- Chassis of a pool-floor cleaner; holds 1.8 kg of debris. Datum: plan centre at floor level, X along travel, mm.
- Shell rests at z 69. Quarter outline: (194.5,0)R225, (175.5,71)R30, (137.3,137.3)R120, (92,164)R22, (64,148)R60.
- Filter frame lies at z 63.5, skirts 6 deep. Outer skirt, 2.85 inside: (128,28)R12, (180,30)R6, (171.5,68)R30, (157,93)R30, (128,128)R100, (91,158.5)R18, (63,143)R35, (37,143)R10, (35,107)R10. Inner skirt 118.8x106.8 inside, R17.4.
- Central box, 113x101, base z 32, on 4.5 of squeezed sponge; reached from below.
- Fork pegs Ø10: (±163,0), turning ±15° in 7.5° steps, fork tops z 60.95; (0,±120), fixed, z 60.35.
- Latches 31 wide, pins Ø3x37.6, on diagonals at radius 186.5, z 56.5.
- Brushes 3.2x175.8 at x ±70; studs 5x2.6, y ±22, ±66.
- Bars 30x15, 60 long at (-11,82), 85 at (-11,-82); tapping screws 3.5x25, 36 apart.
- Inlet flaps 30.5x116x1.5, each under a steel strip 8x100x0.8; tapping screws 2.9x13, x ±79.5, y 0, ±42.
- Drain flaps 27.7x46, studs Ø3.5 at x 39.8, y ±79 and 15 either side. Above them, at (53.5,±79), folded nylon screens, 20x44 at the floor, sides 15° off upright, glued on.
- Lifted full at one side: 100 N, at worst through two latches. Chlorinated water.
- 30,000 a year.

So many seats in one piece call for a moulding, and ABS with 2.5 mm walls suits chlorinated water. The floor lies at 18 mm, and the two inlets reach lowest, with lips at 9 mm to draw close to the pool floor. Inside, the inlets rise to 39 mm and carry their flaps above the first layer of sand.

A thin wall round the middle forms a well for the box and guides the filter's inner skirt. Its ledge at 27.5 mm takes the sponge, and the floor inside stays open for access.

The side forks are boxed in by ribs. The end forks turn between stops, over six teeth that leave five notches.

Each latch hangs between two 3 mm lugs, which taper to 2.74 mm at the pin. Half of 100 N, shared by two lugs, bears with 25 / (2.74 x 3) = 3.0 MPa. The tray lies diagonally in its mould so that four side pins draw straight out of the lugs. Screened fins stand over each drain and rise above low sand.

CAD program (build123d, mm):

```python
"""Tray."""

from functools import cache
from math import atan2, copysign, cos, radians, tan
from build123d import *

WALL = 2.5  # skin and floor
DRAFT = 1  # outer walls
RIB_DRAFT = 0.6  # ribs, bosses and bores
SEAM = 69  # between tray and shell
CORNERS = (45, 135, 225, 315)  # directions of latches
ENDS = (0, 180)  # directions of inlets and brushes
PILOT_SMALL = 2.4
PILOT_LARGE = 2.8
BOSS_LARGE = 7
PLAN = [(194.5, 0, 225), (175.5, 71, 30), (137.3, 137.3, 120), (92, 164, 22), (64, 148, 60)]  # quarter, at the seam
LATCH_GAP = 34
LATCH_WALL = 184.5
BOX = [(54, 48, 12)]  # quarter of the mouth
BOX_BOTTOM = 32
DECK, TRAY_BOTTOM = 61, 18
BOWL = [(130, TRAY_BOTTOM, 60), (200, 54, 0)]  # radius and height of the underside
DECK_TOP = DECK + WALL
TUB = [(128, 28, 12), (180, 30, 6), (171.5, 68, 30), (157, 93, 30), (128, 128, 100), (91, 158.5, 18), (63, 143, 35), (37, 143, 10), (35, 107, 10)]  # quarter
LEDGE_Z = BOX_BOTTOM - 4.5
WELL_WALL = (3.7, 5.2)  # its faces, outside the mouth of the box
INLET_X, INLET, INLET_LIP, INLET_TOP = 93, (18, 110), 9, 39
INLET_SCREW_X = 79.5
INLET_SCREW_YS = (-42, 0, 42)
INLET_FLAP_T = 1.5
SPIGOT_D, STRIP_Z = 4.6, INLET_TOP + 0.8 * INLET_FLAP_T  # the strip seats on spigots and squeezes the flap by a fifth
BRUSH_X = 70
BRUSH_L = 176
BRUSH_T = 3
BRUSH_SPINE = 6
STUD_YS = (-66, -22, 22, 66)
STUD_W = 5
WEIGHT_BAR = (30, 15)
WEIGHT_HOLES = 36
WEIGHT_SEAT = 36.5
WEIGHT_X, WEIGHT_Y, SHORT_WEIGHT, LONG_WEIGHT = -11, 82, 60, 85  # they balance the battery; the cleaner weighs 5 N under water
DRAIN_X, DRAIN_Y, DRAIN, DRAIN_SEAT = 53.5, 79, (16, 40), 0.6  # two openings in the floor, each over a flap
DRAIN_FINS, DRAIN_FIN_T, DRAIN_KERB, DRAIN_LEAN, DRAIN_RIDGE = 5, 1.6, 2, 15, 3  # fins carry a screen that stands above the sand
DRAIN_STUD = 3.5
DRAIN_STUD_X = -13.7
DRAIN_STUD_YS = (-15, 0, 15)
DRAIN_LAP = 3
SIDE_WHEEL_Y = 120
END_WHEEL_X = 163
FORK_W = 22
FORK_GAP = 16.4
FORK_LEG = 3
ROCK, STEER, STEER_STEP = 0.6, 15, 7.5
PEG_D, PEG_COLLAR, INDEX_R, INDEX_H, INDEX_FLANK = 10, 6, 29, 1.3, 35
LATCH_W = 31
LATCH_R = 186.5
LATCH_Z = 56.5
LATCH_PIN = 3
LATCH_OPEN = 80
LUG_T, LUG_FOOT, LATCH_PIN_L = 3, 47, 37.6
LATCH_TAIL = 0.8
LATCH_STOP = 182.7
PIN_NECK = 0.3  # a hinge pin is so much thicker under its head, where it is pressed in


def half(corners):
    """The whole outline from its half on +Y."""
    return corners + [(x, -y, r) for x, y, r in reversed(corners) if y]


def quarter(corners):
    """The whole outline from its first quarter."""
    return half(corners + [(-x, y, r) for x, y, r in reversed(corners) if x])


def oblong(length, width, radius=0, x=0, y=0):
    return [(x + a * length / 2, y + b * width / 2, radius) for a, b in ((1, 1), (-1, 1), (-1, -1), (1, -1))]


def outline(corners, z=0, grow=0):
    """Lines and tangent arcs through the corners at height z, moved outward by grow."""
    if sum(a[0] * b[1] - a[1] * b[0] for a, b in zip(corners, corners[1:] + corners[:1])) < 0:
        corners = corners[::-1]
    points, bends = [Vector(x, y, z) for x, y, _ in corners], []
    for k, (here, (_, _, radius)) in enumerate(zip(points, corners)):
        a, b = (here - points[k - 1]).normalized(), (points[(k + 1) % len(points)] - here).normalized()
        turn = atan2(a.cross(b).Z, a.dot(b))
        side, out = copysign(1, turn), Vector(a.Y + b.Y, -a.X - b.X).normalized()
        tip = here + out * (grow / cos(turn / 2))
        radius = radius and max(radius + side * grow, 0.3)
        run = radius * tan(abs(turn) / 2)
        bends.append((tip - a * run, tip - out * (side * radius * (1 / cos(turn / 2) - 1)), tip + b * run, radius))
    edges = []
    for (start, middle, end, radius), after in zip(bends, bends[1:] + bends[:1]):
        if radius:
            edges.append(Edge.make_three_point_arc(start, middle, end))
        edges.append(Edge.make_line(end, after[0]))
    return Wire(edges)


def prism(corners, z0, z1, draft=0, grow=0):
    """The outline, grown, at z0, drawn to z1. A positive draft narrows it on the way."""
    if not draft:
        return Solid.extrude(Face(outline(corners, z0, grow)), (0, 0, z1 - z0))
    return Solid.make_loft([outline(corners, z0, grow), outline(corners, z1, grow - abs(z1 - z0) * tan(radians(draft)))], ruled=True)


def wall(corners, z0, z1, inner, outer, draft=RIB_DRAFT):
    """A closed rib between two offsets of an outline, as thick as that at its free edge z0, and thicker at its root z1."""
    return prism(corners, z0, z1, -draft, outer).cut(prism(corners, z0, z1, draft, inner))


def post(x, y, z0, z1, d, draft=-RIB_DRAFT):
    """A boss or bore of diameter d at z0, drawn to z1. A positive draft narrows it on the way."""
    plane, high = Plane((x, y, z0), x_dir=(1, 0, 0), z_dir=(0, 0, copysign(1, z1 - z0))), abs(z1 - z0)
    return Solid.make_cone(d / 2, d / 2 - high * tan(radians(draft)), high, plane) if draft else Solid.make_cylinder(d / 2, high, plane)


def cored(x, y, mouth, floor, d):
    """A blind hole of diameter d at its mouth, as a core pin leaves it."""
    return post(x, y, mouth, floor, d, RIB_DRAFT)


def tall_boss_holes(x, y, top, foot):
    """The pilot hole of a tall boss, and the hole that cores the rest of it from below."""
    return [cored(x, y, top + 1.5, top - 11.7, PILOT_SMALL), cored(x, y, foot - 1, top - 13.4, 3.4)]


def turned(shape, angles):
    return [Rot(0, 0, a) * shape for a in angles]


def edges_between(shape, first, second):
    """The edges where a face that passes the first test meets one that passes the second."""
    ones = {e for f in shape.faces() if first(f) for e in f.edges()}
    others = {e for f in shape.faces() if second(f) and not first(f) for e in f.edges()}
    return [e for e in shape.edges() if e in ones and e in others]


def across(profile, width, draft=0, grow=0):
    """A profile in X and Z, drawn to both sides along Y, with draft from the middle."""
    lean = width / 2 * tan(radians(draft))
    if not draft:
        return Plane.XZ * prism(profile, -width / 2, width / 2, 0, grow)
    return Plane.XZ * Solid.make_loft([outline(profile, y, grow - g) for y, g in ((-width / 2, lean), (0, 0), (width / 2, lean))], ruled=True)


def revolved(profile):
    """A profile of corners (r, z, radius), turned about Z."""
    return Solid.revolve(Face(Plane.XZ * outline(profile)), 360, Axis.Z)


def pin_hole(d, length, reach):
    """For a hinge pin along Y, with its head at +Y: a lead-in and a press fit in the near lug, a slip fit in the far one."""
    near, far, mouth = (d + PIN_NECK - 0.04) / 2, d / 2 + 0.05, length / 2
    return Rot(-90, 0, 0) * revolved([(0, -mouth - 2, 0), (far, -mouth - 2, 0), (far, 0, 0), (near, 0, 0), (near, mouth - 0.3, 0), (near + 0.3, mouth + 0.1, 0), (near + 0.3, reach, 0), (0, reach, 0)])


def latch_notch(inset, z0, z1):
    return prism(oblong(40, LATCH_GAP, 0, LATCH_WALL + 20), z0, z1, -DRAFT, inset)


WHEELS = [(END_WHEEL_X, 0, 180), (-END_WHEEL_X, 0, 0), (0, -SIDE_WHEEL_Y, 0), (0, SIDE_WHEEL_Y, 180)]  # x, y, and the way of the index tab
INLET_SCREWS = [(side * INLET_SCREW_X, y) for side in (1, -1) for y in INLET_SCREW_YS]
WEIGHT_SCREWS = [(WEIGHT_X + x * WEIGHT_HOLES / 2, y * WEIGHT_Y) for y in (1, -1) for x in (1, -1)]
FLOOR_TOP = TRAY_BOTTOM + WALL
DRAINS = [Pos(DRAIN_X, y) for y in (DRAIN_Y, -DRAIN_Y)]
DRAIN_FOOT, DRAIN_L = DRAIN[0] / 2 + DRAIN_KERB, DRAIN[1] + 2 * DRAIN_KERB  # half the width of a screen at the floor, and its length
DRAIN_APEX = FLOOR_TOP + DRAIN_FOOT / tan(radians(DRAIN_LEAN))
DRAIN_FLAP = oblong(DRAIN[0] / 2 + 2 * DRAIN_LAP - DRAIN_STUD_X, DRAIN[1] + 2 * DRAIN_LAP, 3, (DRAIN[0] / 2 + DRAIN_STUD_X) / 2)


def bowl(inset):
    """The tray's underside: flat in the middle, rising toward the rim."""
    (knee, low, radius), (rim, high, _) = BOWL
    lift = inset / cos(atan2(high - low, rim - knee))
    knee -= (lift - inset) * (rim - knee) / (high - low)
    return Rot(0, 0, 35) * revolved([(0, low + inset, 0), (knee, low + inset, radius - inset), (rim, high + lift, 0), (rim, 90, 0), (0, 90, 0)])


@cache
def tray_skin(inset):
    with BuildPart() as rim:
        add(prism(quarter(PLAN), SEAM, DECK + inset, DRAFT, -inset))
        if not inset:
            fillet(rim.edges().group_by(Axis.Z)[0], 1.5)
        add(turned(latch_notch(inset, SEAM + 1, DECK - 1), CORNERS), mode=Mode.SUBTRACT)
    with BuildPart() as tub:
        add(prism(quarter(TUB), DECK + WALL + 0.5, TRAY_BOTTOM - 2, DRAFT, -inset))
        add(bowl(inset), mode=Mode.INTERSECT)
        fillet(edges_between(tub.part, lambda face: face.bounding_box().max.Z < DECK, lambda face: True), 4.5 - inset)
    with BuildPart() as skin:
        add([rim.part, tub.part])
        add(prism(quarter(BOX), LEDGE_Z - WALL + inset, TRAY_BOTTOM - 1, -DRAFT, 3 + inset), mode=Mode.SUBTRACT)
        for y, length in ((WEIGHT_Y, SHORT_WEIGHT), (-WEIGHT_Y, LONG_WEIGHT)):
            add(prism(oblong(length + 1.6, WEIGHT_BAR[0] + 1.6, 1, WEIGHT_X, y), WEIGHT_SEAT + inset, TRAY_BOTTOM - 1, -DRAFT, inset), mode=Mode.SUBTRACT)
    return skin.part


def latch_lugs():
    """Both lugs of the latch on the X axis."""
    inner = LATCH_W / 2 + 0.4
    side = [(176, SEAM, 0), (176, LUG_FOOT + 3, 0), (184, LUG_FOOT, 3), (190.2, LUG_FOOT, 3), (190.5, SEAM, 0)]
    with BuildPart() as stop:  # the open latch's tail rises against four ribs
        add([prism(oblong(4.5, 2, 0, LATCH_STOP - 2.25, 7 * (k - 1.5)), DECK + 1, LATCH_Z - 3, RIB_DRAFT) for k in range(4)])
        with Locations(Pos(LATCH_R, 0, LATCH_Z) * Rot(0, LATCH_OPEN, 0) * Pos(LATCH_TAIL, 0, 0)):
            Box(10, LATCH_W, 20, align=(Align.MIN, Align.CENTER, Align.CENTER), mode=Mode.SUBTRACT)
    with BuildPart() as lugs:
        for y in (inner + LUG_T / 2, -inner - LUG_T / 2):
            add(prism(oblong(30, LUG_T, 0, 180, y), SEAM, LUG_FOOT, RIB_DRAFT))
        add(across(side, 2 * LATCH_W), mode=Mode.INTERSECT)
        add(stop.part)
    return lugs.part


def index_tooth(length):
    """A ridge along X, with its crest at z = INDEX_H and its foot sunk below z = 0."""
    foot = (INDEX_H + 0.3) / tan(radians(INDEX_FLANK))
    return Plane.YZ * prism([(-foot, -0.3, 0), (foot, -0.3, 0), (0, INDEX_H, 0.3)], INDEX_R - length / 2, INDEX_R + length / 2)


def fork_seat(steers):
    """The collar for a fork's peg, the ribs that limit or stop its turning, and the teeth for its index tab, which lies toward +X."""
    flank, drop = FORK_GAP / 2 + FORK_LEG, 0 if steers else ROCK
    with BuildPart() as seat:
        add(post(0, 0, DECK + PEG_COLLAR - drop, DECK + 1, PEG_D + 4.4))
        if steers:
            for side in (1, -1):
                add(turned(prism(oblong(6, 2, 0, FORK_W / 2 - 3, side * (flank + 1.05)), DECK - 3, DECK + 1), [end + side * STEER for end in ENDS]))
            teeth = round(2 * STEER / STEER_STEP) + 2
            add(turned(Pos(0, 0, DECK) * Rot(180, 0, 0) * index_tooth(4), [(k - (teeth - 1) / 2) * STEER_STEP for k in range(teeth)]))
        else:
            add(prism(oblong(FORK_W - 4, 2 * flank + 1), DECK - drop, DECK + 1))
            add([prism(oblong(FORK_W - 4, 2, 0, 0, side * (flank + 1.2)), DECK - drop - 3, DECK + 1) for side in (1, -1)])
    return seat.part


def drain_tent():
    """The kerb and fins that carry a drain's screen."""
    low = TRAY_BOTTOM - DRAIN_SEAT
    foot = (DRAIN_APEX - low) * tan(radians(DRAIN_LEAN))
    pitch = (DRAIN_L - DRAIN_FIN_T - 0.7) / (DRAIN_FINS - 1)
    with BuildPart() as tent:
        add(wall(oblong(*DRAIN), FLOOR_TOP + DRAIN_KERB, low, 0, DRAIN_KERB + 0.2))
        add([prism(oblong(4 * DRAIN_FOOT, DRAIN_FIN_T, 0, 0, (k - (DRAIN_FINS - 1) / 2) * pitch), DRAIN_APEX - 8, low, -RIB_DRAFT) for k in range(DRAIN_FINS)])
        add(across([(-foot, low, 0), (foot, low, 0), (0, DRAIN_APEX, DRAIN_RIDGE)], 2 * DRAIN_L), mode=Mode.INTERSECT)
    return tent.part


@cache
def make_tray():
    inlet = oblong(*INLET, 6, INLET_X)
    groove = oblong(BRUSH_T, BRUSH_L, 0, BRUSH_X)
    with BuildPart() as outside:
        add(tray_skin(0))
        add(turned(latch_lugs(), CORNERS))
    with BuildPart() as tray:
        add(outside.part)
        add(tray_skin(WALL), mode=Mode.SUBTRACT)
        add(wall(quarter(BOX), DECK_TOP, LEDGE_Z - 1, *WELL_WALL))  # the well for the sealed box
        add(turned(prism(inlet, INLET_TOP, TRAY_BOTTOM + 1, -RIB_DRAFT, 2), ENDS) + turned(prism(inlet, INLET_LIP, TRAY_BOTTOM + 1, -RIB_DRAFT, 2.1), ENDS))
        add(turned(wall(groove, TRAY_BOTTOM - BRUSH_SPINE + 1, TRAY_BOTTOM + 1, 0, 1.6), ENDS))
        add([post(x, y, STRIP_Z, INLET_TOP - 1, SPIGOT_D, 0) for x, y in INLET_SCREWS])
        add([post(x, y, INLET_TOP, FLOOR_TOP - 1, BOSS_LARGE) for x, y in INLET_SCREWS] + [post(x, y, WEIGHT_SEAT + 15, WEIGHT_SEAT + 1, BOSS_LARGE) for x, y in WEIGHT_SCREWS])
        add([Pos(x, y) * Rot(0, 0, way) * fork_seat(bool(x)) for x, y, way in WHEELS])
        add([at * prism(DRAIN_FLAP, TRAY_BOTTOM - DRAIN_SEAT, TRAY_BOTTOM + 1) for at in DRAINS])
        openings = [prism(quarter(BOX), LEDGE_Z - 4, LEDGE_Z + 1, 0, -8)] + turned(prism(inlet, INLET_TOP + 1, INLET_LIP - 1, -RIB_DRAFT), ENDS)
        openings += [post(x, y, DECK + PEG_COLLAR + 1, DECK - 1, PEG_D + 0.3) for x, y, _ in WHEELS]
        openings += [slot for y in STUD_YS for slot in turned(prism(oblong(BRUSH_T - 0.4, STUD_W, 0, BRUSH_X, y), TRAY_BOTTOM - 1, FLOOR_TOP + 1), ENDS)]
        for at in DRAINS:
            openings += [at * prism(oblong(DRAIN[0] + 1, DRAIN[1] + 1), TRAY_BOTTOM - 1, FLOOR_TOP + 1)]
            openings += [at * post(DRAIN_STUD_X, y, TRAY_BOTTOM - 1, FLOOR_TOP + 1, DRAIN_STUD, 0) for y in DRAIN_STUD_YS]
        add(openings, mode=Mode.SUBTRACT)
        add([at * drain_tent() for at in DRAINS])
        holes = [cored(x, y, WEIGHT_SEAT, WEIGHT_SEAT + 13, PILOT_LARGE) for x, y in WEIGHT_SCREWS] + [hole for x, y in INLET_SCREWS for hole in tall_boss_holes(x, y, INLET_TOP, TRAY_BOTTOM)]
        holes += turned(Pos(LATCH_R, 0, LATCH_Z) * pin_hole(LATCH_PIN, LATCH_PIN_L, LATCH_W), CORNERS)
        add(holes, mode=Mode.SUBTRACT)
    return tray.part


result = make_tray()
```
